Behind the drive pulley of a linear axis, the housing is open so that the fitter can reach in. Once the belt is tight, the opening must be closed against fingers and dust.

Take the centre of the housing's flat rear face as datum, x across and z up. The face is 72 mm wide and 55 mm high. The opening is 44 x 47 mm with 7.5 mm corner radii. M3 threads, 7 mm deep, stand at x ±29, z ±10.

The same face carries the heads of four M5 screws that hold the whole drive, at x ±29, z ±22.5. The heads are 8.5 mm across and 5 mm high. They must stay in reach while the opening is closed, and closing it must not depend on them. There is no load beyond a hand's push, and the air is dry. 500 a year.

A flat sheet closes the opening; the only question is its outline. A full rectangle would cover the M5 heads, so I leave out the four corners and get a cross.

The cross is 71 mm wide over the middle 34 mm of height, where its own screws sit, and 47 mm wide over the full 54 mm. That overlaps the opening by 1.5 mm at the sides and 3.5 mm at top and bottom. The edges pass the M5 heads with 1.25 mm to spare, so the drive can be unbolted with the cover in place.

I choose 2 mm aluminium 5052, laser-cut, tumbled and anodised. It needs no bends. Four 3.4 mm holes take ultra-low M3 screws into the threads given. All corners of the outline have a 2 mm radius, so none is sharp to the hand.

The part in FreeCAD (millimetres):

```python
"""Rear cover. The origin lies on the drive pulley's axis, 33.5 mm in front of the centre of the housing's rear face; y points to the rear, z up."""

import FreeCAD as App
import Part
from FreeCAD import Vector

REAR = Vector(0, 1, 0)

AXIS_Z = 28.3
END_COVER_Z = 0.8
HOUSING_X = 36
HOUSING_Y, HOUSING_Z = 33.5, AXIS_Z - END_COVER_Z
FREE_X = 44 / 2
SHEET_T = 2
REAR_BOLTS = [Vector(x, HOUSING_Y, z) for x in (-29, 29) for z in (-10, 10)]
REAR_BOLT_D = 3.4


def panel(half_x, half_z):
    corner = Vector(-half_x, HOUSING_Y, -half_z)
    return Part.makeBox(2 * half_x, SHEET_T, 2 * half_z, corner)


cover = panel(HOUSING_X - 0.5, 17)
cover = cover.fuse(panel(FREE_X + 1.5, HOUSING_Z - 0.5))  # the corners stay open for the drive's screws
cover = cover.removeSplitter()
cover = cover.makeFillet(2, [e for e in cover.Edges if e.BoundBox.YLength > SHEET_T / 2])

for p in REAR_BOLTS:
    cover = cover.cut(Part.makeCylinder(REAR_BOLT_D / 2, SHEET_T, p, REAR))

result = cover
Part.show(result)
```
